Datum: the rear axle line at mid-width; y forward, all shafts at height 0.
- Lid of a toy tank's twin gearbox. It closes onto a lower half at height 0.
- Two motors end to end, axis at y 46.15: 20.1 across, 15.1 over flats (up and down), 25 long, faces at x ±30, bosses 6.1. Terminals are at the inner ends.
- Gear pins, 2 x 20, at y 32.1 and 16.55, centred on x ±39.5.
- Gears 23.7, 26.7 and 28.7 across, at y 32.1, 16.55 and 0, between x 31.85 and 47.8.
- Axles: 4.0, necked to 3.4 inside x 43.8.
- Screws, 2.6 mm: to the lower half at (±24, 16.55), (±15, 60.55); through both to the tank at (±27, 61.55), (±38, -20).
- A child's lean over one corner lifts that axle's outer bearing with 190 N.
- Dust and hair outside. 50,000 a year.

Every shaft lies in the joint, so the lid only needs half-round seats, and all parts can be laid in before it closes. It draws straight from a two-plate mould, in ABS with 1.6 mm walls.

The motors are held by their flats, with 0.08 of play on each. A short rib behind each takes its end thrust, and small windows beside the ribs let out leads and warm air. The gear rooms are closed against hair.

Their side walls stand at x 31.6 and 48 at the joint, and lean inward by 0.7° of draft. That leaves the gears 0.15 or more clear of them; the closest is the output gear's hub, 7.4 across. Shallow reliefs, 4 mm across, in the inner walls keep the gears' gate marks from rubbing.

The lean pushes the axle up into this half. The outer bearing is therefore 5.6 mm long: 190 N / (5.6 x 4) is 8.5 MPa. Flat lugs, 2 mm thick, take the screws; those to the tank clamp both halves together. A lean over a corner bends these lugs hard, so that case must be tested.

The model, in FreeCAD:

```python
"""Upper drive case. In this program y runs to the rear, so the motors lie at negative y."""

import math
import FreeCAD as App
import Part
from FreeCAD import Vector

X, Z = Vector(1, 0, 0), Vector(0, 0, 1)
YZ = App.Placement(Vector(), App.Rotation(Vector(1, 1, 1), 120))  # turns x to y and y to z
SIDES = (1, -1)
THIN = 1.6  # walls and ribs
EAR = 2.0  # lugs under screw heads
DRAFT = 0.7
INNER = THIN / 2  # radius of inside corners
CLEAR = 2.9
PIN_SEAT = 2.04
GEAR_PIN_L = 20.0
AXLE_BORE = 4.15
AXLE_END = 29.0
NECK_BORE = 3.55
MODULE, PINION_TEETH, FIRST_TEETH, SECOND_TEETH, OUTPUT_TEETH = 0.5, 10, 46, 52, 56
CENTRE_PLAY = 0.05
SECOND_Y = -(MODULE * (PINION_TEETH + OUTPUT_TEETH) / 2 + CENTRE_PLAY)  # from the rear axle
FIRST_Y = SECOND_Y - (MODULE * (PINION_TEETH + SECOND_TEETH) / 2 + CENTRE_PLAY)
MOTOR_Y = FIRST_Y - (MODULE * (PINION_TEETH + FIRST_TEETH) / 2 + CENTRE_PLAY)
MOTOR_D = 20.1
MOTOR_FLATS = 15.1
MOTOR_L = 25.0
MOTOR_BOSS = 6.1
MOTOR_FACE = 30.0
MOTOR_ROOM = 0.08
TRAIN_IN = 31.6
TRAIN_OUT = 48.0
RELIEF_D = 4.0
RELIEF = 0.6
PIN_MIDDLE = (TRAIN_IN - RELIEF + TRAIN_OUT) / 2
CASE_JOINS = [(s * x, y) for s in SIDES for x, y in ((24.0, SECOND_Y), (15.0, MOTOR_Y - 14.4))]
CASE_FEET = [(s * x, y) for s in SIDES for x, y in ((27.0, MOTOR_Y - 15.4), (38.0, 20.0))]


def tan(degrees):
    return math.tan(math.radians(degrees))


def slab(x0, x1, y0, y1, z0, z1):
    """A drafted rib or block that has these sizes at z0 and narrows toward z1."""
    (x0, x1), (y0, y1) = sorted((x0, x1)), sorted((y0, y1))
    (low, a), (high, b) = sorted([(z0, 0.0), (z1, abs(z1 - z0) * tan(DRAFT))])
    # a wedge narrows along its y, so it is made lying down and then set upright
    wedge = Part.makeWedge(x0 + a, low, -y1 + a, -y1 + b, x0 + b, x1 - a, high, -y0 - a, -y0 - b, x1 - b)
    return wedge.rotated(Vector(), X, 90)


def capsule(circles):
    """The outline stretched round circles (place, radius) that lie in a row along x."""
    leans = [math.acos((a[1] - b[1]) / (b[0] - a[0])) for a, b in zip(circles, circles[1:])]

    def spot(k, turn):
        return Vector(circles[k][0] + circles[k][1] * math.cos(turn), circles[k][1] * math.sin(turn), 0)

    def arc(k, a, b):
        return Part.Arc(spot(k, a), spot(k, (a + b) / 2), spot(k, b)).toShape()

    edges = [arc(0, leans[0], 2 * math.pi - leans[0])]
    for k, lean in enumerate(leans):
        if k:
            edges.append(arc(k, -leans[k - 1], -lean))
        edges.append(Part.LineSegment(spot(k, -lean), spot(k + 1, -lean)).toShape())
    edges.append(arc(-1, -leans[-1], leans[-1]))
    for k, lean in reversed(list(enumerate(leans))):
        edges.append(Part.LineSegment(spot(k + 1, lean), spot(k, lean)).toShape())
        if k:
            edges.append(arc(k, lean, leans[k - 1]))
    return Part.Face(Part.Wire(edges))


def rounded(body, r, *ways):
    """A body with a radius round the end that looks each way; edges in the joint face, z = 0, stay sharp."""
    ends = [max(body.Faces, key=lambda f: f.CenterOfMass.dot(way)) for way in ways]
    return body.makeFillet(r, [e for end in ends for e in end.Edges if e.CenterOfMass.z > 0.01]).Solids[0]


def lying(section, x0, x1):
    """The upper half of a y-z section, drawn in x and y, run from x0 to x1, with drafted ends."""
    bar = section.extrude(Z * 140).translated(Z * -70).transformed(YZ.toMatrix())
    return bar.common(slab(x0, x1, -90, 90, 0, 20)).Solids[0]


def disc(y, d):
    """A circle across x."""
    return Part.Face(Part.Wire(Part.makeCircle(d / 2, Vector(y, 0, 0))))


def ear(root, hole):
    """A flat lug from a wall out to a screw."""
    way = Vector(*hole, 0) - Vector(*root, 0)
    lug = capsule([(0, 3.2), (way.Length, 3.2)]).extrude(Z * EAR)
    turn = App.Rotation(Z, math.degrees(math.atan2(way.y, way.x)))
    return lug.transformed(App.Placement(Vector(*root, 0), turn).toMatrix())


def motor_section(grown):
    """The can of a 130 motor, its flats facing up and down."""
    r, h = MOTOR_D / 2 + grown, MOTOR_FLATS / 2 + grown
    w = math.sqrt(r * r - h * h)
    a, b, c, d = [Vector(MOTOR_Y + x, y, 0) for x, y in ((w, -h), (w, h), (-w, h), (-w, -h))]
    return Part.Face(Part.Wire([
        Part.Arc(a, Vector(MOTOR_Y + r, 0, 0), b).toShape(),
        Part.LineSegment(b, c).toShape(),
        Part.Arc(c, Vector(MOTOR_Y - r, 0, 0), d).toShape(),
        Part.LineSegment(d, a).toShape(),
    ]))


def gear_channel(side, grown):
    circles = [(y, MODULE * count / 2 + room + grown) for y, count, room in ((MOTOR_Y, PINION_TEETH, 1.9), (FIRST_Y, FIRST_TEETH, 1.4), (0, OUTPUT_TEETH, 1.1))]
    half = (TRAIN_OUT - TRAIN_IN) / 2 + grown
    left = rounded(lying(capsule(circles), -half, half), INNER + grown, -X)
    left = left.common(Part.makeBox(40, 200, 40, Vector(-40, -100, -10))).Solids[0]
    whole = left.fuse(left.mirror(Vector(), X)).removeSplitter().Solids[0]
    return whole.translated(X * (side * (TRAIN_IN + TRAIN_OUT) / 2))


def motor_bridge(grown):
    end = MOTOR_FACE + 0.1 + grown * 0.8
    return rounded(lying(motor_section(MOTOR_ROOM + grown), -end, end), INNER + grown, X, -X)


def drive_seats(grown=0.0):
    """Half-round seats of the pins, the axles and the motors' bosses, and the reliefs for the gears' gates."""
    seats = [(y, PIN_SEAT, PIN_MIDDLE - GEAR_PIN_L / 2 - 0.15, PIN_MIDDLE + GEAR_PIN_L / 2 + 0.15) for y in (FIRST_Y, SECOND_Y)]
    seats += [(0, NECK_BORE, AXLE_END - 0.2, PIN_MIDDLE - 2), (0, AXLE_BORE, PIN_MIDDLE + 2, 54.2 if not grown else 53.6 - grown)]
    if not grown:
        seats += [(MOTOR_Y, MOTOR_BOSS + 0.1, MOTOR_FACE - 1, TRAIN_IN + 1), *((y, RELIEF_D, TRAIN_IN - RELIEF, TRAIN_IN + 1) for y in (FIRST_Y, SECOND_Y))]
    return [lying(disc(y, d + 2 * grown), s * (x0 - grown), s * (x1 + grown)) for s in SIDES for y, d, x0, x1 in seats]


back = MOTOR_FACE - MOTOR_L - 0.1
ceiling = MOTOR_FLATS / 2 + MOTOR_ROOM

walls = [gear_channel(s, THIN) for s in SIDES] + drive_seats(THIN)
case = motor_bridge(THIN).multiFuse(walls).removeSplitter()
ears = [ear((x, y + (6 if y < 0 else -6)), (x, y)) for x, y in CASE_FEET]
ears += [ear((math.copysign(MOTOR_FACE, x), y) if y > MOTOR_Y else (x, y + 4), (x, y)) for x, y in CASE_JOINS]
case = case.multiFuse(ears).removeSplitter()
case = case.cut([motor_bridge(0)] + [gear_channel(s, 0) for s in SIDES] + drive_seats()).removeSplitter()

ribs = [slab(s * back, s * (back - THIN), MOTOR_Y - 6, MOTOR_Y + 6, MOTOR_FLATS / 2 + 0.5, 3.6) for s in SIDES]  # behind the motors
case = case.multiFuse(ribs).removeSplitter()
# the long edges where the ribs meet the ceiling
roots = [
    e for e in case.Edges
    if abs(e.CenterOfMass.z - ceiling) < 0.01
    and abs(e.CenterOfMass.y - MOTOR_Y) < 0.01
    and back - THIN - 0.1 < abs(e.CenterOfMass.x) < back + 0.1
]
case = case.makeFillet(INNER / 2, roots)

vents = [Part.makeBox(5.6, 5.1, 8, Vector(-2.8, MOTOR_Y + y, 4)) for y in (2.5, -7.6)]  # for the leads and for air
case = case.cut(vents)
case = case.cut([Part.makeCylinder(CLEAR / 2, EAR, Vector(x, y, 0)) for x, y in CASE_JOINS + CASE_FEET])

result = case.removeSplitter()
Part.show(result)
```
